This cover closes the rear of a motor over its sensor, plugs and cable end, and takes the knocks when the unit is set down. Measured from the axis at the bracket's rear face, with X to the cable side and Y up as seen from the motor's front, the bracket is an 84 mm notched square with four M3 threads at (36.5, -21) mm and every 90°, each at the bottom of a 6.4 mm socket 2 mm deep; the contents stand up to 10.1 mm high, and a turning screw head on the axis reaches 9.5 mm. A rubber bush with a 3 mm groove, from 39.1 to 42.1 mm from the axis, carries the cable out through one side, and its neck, 10.6 mm wide at its rounded bottom and 10.4 mm deep, is to be squeezed 0.3 mm all round; there is room for 25 mm behind the bracket, the hall is dusty and oily, and 3,000 are needed a year. One of the plugs carries rectified mains, 325 V, so the cover must be earthed, through the bracket's bare rear face and the screws.

A380, die cast to size, keeps this to one operation before tumbling and paint: no face or hole is machined. The rim and the four screw seats are masked from the paint and stay bare, for they carry the earth from the bracket.

The cover is 12.5 mm high with a 2 mm floor, so the inside is 10.5 mm deep and clears the tallest part by 0.4 mm. Walls are about 2.5 mm and fit the bush's groove. The outside carries on the bracket's outline and leans 1.5° for the die.

Four short pegs, 5.9 mm at their tips, enter the bracket's sockets with about 0.5 mm of play, which is enough to place a cover. Inside bosses carry the screws, whose heads sink 5 mm so that nothing stands out to catch.

The cable's notch, 10 mm wide at its bottom and 9.8 mm deep, squeezes the bush's neck by 0.3 mm all round. It is open at the rim, and its flanks lean 4°. A tongue of the die's core can then run out through it and shut against the cavity without rubbing, which saves a slide.

The model, in build123d:

```python
"""Rear cover. Die cast to size; its four pegs locate it in the bracket.

Z = 0 is the bracket's rear face; +Z points into the bracket, +X to the cable side, and the cover's depth runs to -Z.
"""

from math import cos, radians, sin, tan
from build123d import *

MOTOR_FRAME = 85
CLEAR = {3: 3.4, 4: 4.5, 5: 5.5, 6: 6.6}
REAR_L = 18
COVER_L = 12.5
MOTOR_FLAT, NOTCH_SLOPE, NOTCH_R, EDGE_R = 52, 13, 4, 3
DRAFT = 1.5
CORE_DRAFT = 2
DIE_STOCK = 0.5
DIE_FILLET = 1
COVER_AT = (36.5, -21)
COVER_SINK_D = 6.4
COVER_SINK = 5
COVER_WALL = 2.5
COVER_FLOOR = 2
COVER_BOSS_D = 9
COVER_PEG_D = 5.9
COVER_PEG_L = 1.5
CABLE_DROP = 4.8
BUSH_NECK = 10
BUSH_GROOVE = (39.1, 42.1)
SHUT_OFF = 4                            # degrees: the flanks of the cover's notch, along which its die parts


def drawn(length, angle=DRAFT):
    """How far a drafted wall moves over length."""
    return length * tan(radians(angle))


def polar(radius, angle):
    return radius * cos(radians(angle)), radius * sin(radians(angle))


def spun(point, angle):
    c, s = polar(1, angle)
    return (point[0] * c - point[1] * s, point[0] * s + point[1] * c, *point[2:])


def four(point):
    return [spun(point, angle) for angle in range(0, 360, 90)]


def rounded(corners, z=0):
    """A face through corners (x, y) or (x, y, radius)."""
    with BuildSketch(Plane.XY.offset(z)) as face:
        with BuildLine():
            Polyline([c[:2] for c in corners], close=True)
        make_face()
        for radius in sorted({c[2] for c in corners if len(c) > 2}):
            spots = [Vector(*c[:2]) for c in corners if c[2:] == (radius,)]
            fillet([v for v in face.vertices() if any((Vector(v) - s).length < 1e-6 for s in spots)], radius)
    return face.sketch


def notched(width, flat, slope, notch_r, edge_r, grow=0):
    """Corners of a square with a notch for a screw head at each corner, grown all round by grow."""
    half, lean = width / 2 + grow, tan(radians(slope))
    side = flat / 2 + grow / cos(radians(slope)) - grow * lean
    root = (side + half * lean) / (1 + lean)
    quarter = [(half, side, edge_r + grow), (root, root, notch_r - grow), (side, half, edge_r + grow)]
    return [spun(corner, angle) for angle in range(0, 360, 90) for corner in quarter]


def motor_outline(grow=0):
    return notched(MOTOR_FRAME, MOTOR_FLAT, NOTCH_SLOPE, NOTCH_R, EDGE_R, grow)


def edges_at(part, z, within=1e-4):
    return [e for e in part.edges() if abs(e.bounding_box().min.Z - z) < within and abs(e.bounding_box().max.Z - z) < within]


COVER_HOLES = four(COVER_AT)


def cone(d, z0, z1, angle=CORE_DRAFT, edge=()):
    """Half section of a boss or core that measures d at z0, its free end, and grows toward z1; edge: (radius,) at the free end."""
    with BuildSketch(Plane.XZ) as section:
        add(rounded([(0, z0), (d / 2, z0, *edge), (d / 2 + drawn(abs(z1 - z0), angle), z1), (0, z1)]))
    return section.sketch


def cones(points, d, z0, z1, angle=CORE_DRAFT):
    return [Pos(*point) * Solid.revolve(cone(d, z0, z1, angle).face(), 360, Axis.Z) for point in points]


def bush_outline(width, x, grow=0):
    """A U across the cable's way, from the cover's rim down round the cable, in the plane at x, grown all round by grow."""
    half, deep, radius = width / 2 + grow, CABLE_DROP + BUSH_NECK / 2 + grow, BUSH_NECK / 2 - 1 + grow
    mouth = half + drawn(deep + grow, SHUT_OFF)
    with BuildSketch(Plane.YZ.offset(x)) as outline:
        add(rounded([(-mouth, grow), (-half, -deep, radius), (half, -deep, radius), (mouth, grow)]))
    return outline.sketch


COVER_GROW = -drawn(REAR_L + DIE_STOCK)      # the cover carries on the bracket's draft

with BuildPart() as room:
    extrude(rounded(notched(MOTOR_FRAME + 2 * (COVER_GROW - COVER_WALL), MOTOR_FLAT - 1.6 * (COVER_WALL - COVER_GROW), NOTCH_SLOPE, NOTCH_R + COVER_WALL, DIE_FILLET + 0.5)),
            COVER_FLOOR - COVER_L, taper=CORE_DRAFT)
    fillet(edges_at(room.part, COVER_FLOOR - COVER_L), DIE_FILLET)
    add(cones(COVER_HOLES, COVER_BOSS_D, 0, -COVER_L), mode=Mode.SUBTRACT)
with BuildPart() as cover:
    extrude(rounded(motor_outline(COVER_GROW)), -COVER_L, taper=DRAFT)
    fillet(edges_at(cover.part, -COVER_L), DIE_FILLET)
    add(room.part, mode=Mode.SUBTRACT)
    add(cones(COVER_HOLES, COVER_PEG_D, COVER_PEG_L, 0))
    add(cones(COVER_HOLES, CLEAR[3], COVER_SINK - COVER_L, COVER_PEG_L), mode=Mode.SUBTRACT)
    add(cones(COVER_HOLES, COVER_SINK_D, COVER_SINK - COVER_L, -COVER_L), mode=Mode.SUBTRACT)
    extrude(bush_outline(BUSH_NECK, BUSH_GROOVE[0] - 1), COVER_WALL + 2, dir=(1, 0, 0), mode=Mode.SUBTRACT)

result = cover.part
```
